The cooking grate of a round charcoal grill lies loose on three supports inside a wall of 153.4 mm inside radius. Each support shares two 3 mm rivets with a latch outside, one above the other and 10.5 mm apart; the upper one is the datum. The grate's edge is a hoop of 4 mm wire, 297 mm across, and its underside belongs 7.4 mm above the datum. Grate and food weigh 33 N together, but the grate alone only 3.4 N, and then 5 N of food laid at its very edge must not tip it. A charcoal pan 267 mm across has to pass between the supports. Flames, fat and washing are to be expected, and 60,000 are needed a year.

Tipping decides the shape. Three short tabs would put the tipping line at half the hoop's radius, 73 mm, and 3.4 × 73/(148.5 − 73) = 3.3 N at the edge would lift the grate. So the shelf runs 44° along under the hoop. The line moves out to 146.5 × cos 38° = 115 mm, and it takes 3.4 × 115/(148.5 − 115) = 12 N, or about 6 N with the grate pushed hard over one bracket.

The shelf spans radius 141 to 149 mm. The hoop can slide 4.9 mm before it meets the wall and still rests on all three brackets, and the pan passes with 7 mm to spare.

I make it in a progressive die from 1.5 mm stainless 304: a stem 12 mm wide on the rivets, folded inward into the shelf. If the hoop bears only on a shelf's two ends, each takes 5.5 N, 49 mm from the neck: 5.5 × 49/3 = 90 MPa, well under yield. The corners are rounded for the hand that cleans it.

The part in CadQuery (millimetres):

```python
"""Grate bracket. The origin lies on the stem's outer face, 3.5 mm above the upper rivet; y runs up, z out through the wall."""

from math import cos, radians, sin, sqrt
import cadquery as cq

LID_T = 0.7
RING_R = 154
RING_H = 45.5
RING_Z = 282.5
RING_T = 0.6
BRACKET_T = 1.5
RIVET_HOLE = 3.1
RIVETS = (-3.5, -14)
RIVET_MID = sum(RIVETS) / 2
BAIL_D = 2
UPPER_DRAW = 15.6
UPPER_PIN_Z = RING_Z + RING_H + LID_T + BAIL_D / 2 - UPPER_DRAW
PLATE_W, PLATE_L, PLATE_CORNER = 12, 23, 4
HOOP_WIRE = 4
GRATE_Z = 320
SHELF_IN, SHELF_OUT, SHELF_ARC, SHELF_CORNER = 141, 149, 44, 2  # each bracket's shelf runs on under the hoop, against tipping
SHELF_Y = GRATE_Z - HOOP_WIRE / 2 - UPPER_PIN_Z

BRACKET_R = sqrt((RING_R - RING_T) ** 2 - PLATE_W**2 / 4)  # the bracket's edges lie on the ring's wall


def shelf():
    """The shelf and its neck in plan: y runs inward from the ring's wall."""
    plan = cq.Plane(origin=(0, SHELF_Y, 0), xDir=(1, 0, 0), normal=(0, 1, 0))
    dx, dy = sin(radians(SHELF_ARC / 2)), cos(radians(SHELF_ARC / 2))
    neck_l = BRACKET_R - SHELF_OUT
    neck = (
        cq.Workplane(plan)
        .center(0, 2 * BRACKET_T + neck_l / 2)
        .rect(PLATE_W, neck_l)
        .extrude(-BRACKET_T)
    )
    return (
        cq.Workplane(plan)
        .moveTo(-SHELF_IN * dx, BRACKET_R - SHELF_IN * dy)
        .threePointArc((0, BRACKET_R - SHELF_IN), (SHELF_IN * dx, BRACKET_R - SHELF_IN * dy))
        .lineTo(SHELF_OUT * dx, BRACKET_R - SHELF_OUT * dy)
        .threePointArc((0, BRACKET_R - SHELF_OUT), (-SHELF_OUT * dx, BRACKET_R - SHELF_OUT * dy))
        .close()
        .extrude(-BRACKET_T)
        .edges("|Y")
        .fillet(SHELF_CORNER)
        .union(neck)
    )


stem_start = RIVET_MID - PLATE_L / 2
stem_end = SHELF_Y - 2 * BRACKET_T
bend_out, bend_in = 2 * BRACKET_T, BRACKET_T
mid = sqrt(0.5)

bracket = (
    cq.Workplane("YZ")
    .moveTo(stem_start, 0)
    .lineTo(stem_end, 0)
    .threePointArc(
        (stem_end + bend_out * mid, -bend_out + bend_out * mid),
        (stem_end + bend_out, -bend_out),
    )
    .lineTo(stem_end + bend_in, -bend_out)
    .threePointArc(
        (stem_end + bend_in * mid, -bend_out + bend_in * mid),
        (stem_end, -BRACKET_T),
    )
    .lineTo(stem_start, -BRACKET_T)
    .close()
    .extrude(PLATE_W / 2, both=True)
    .edges("|Z and <Y")
    .fillet(PLATE_CORNER)
    .faces(">Z")
    .workplane(origin=(0, 0, 0))
    .pushPoints([(0, y) for y in RIVETS])
    .hole(RIVET_HOLE)
    .union(shelf())
)

result = bracket
```
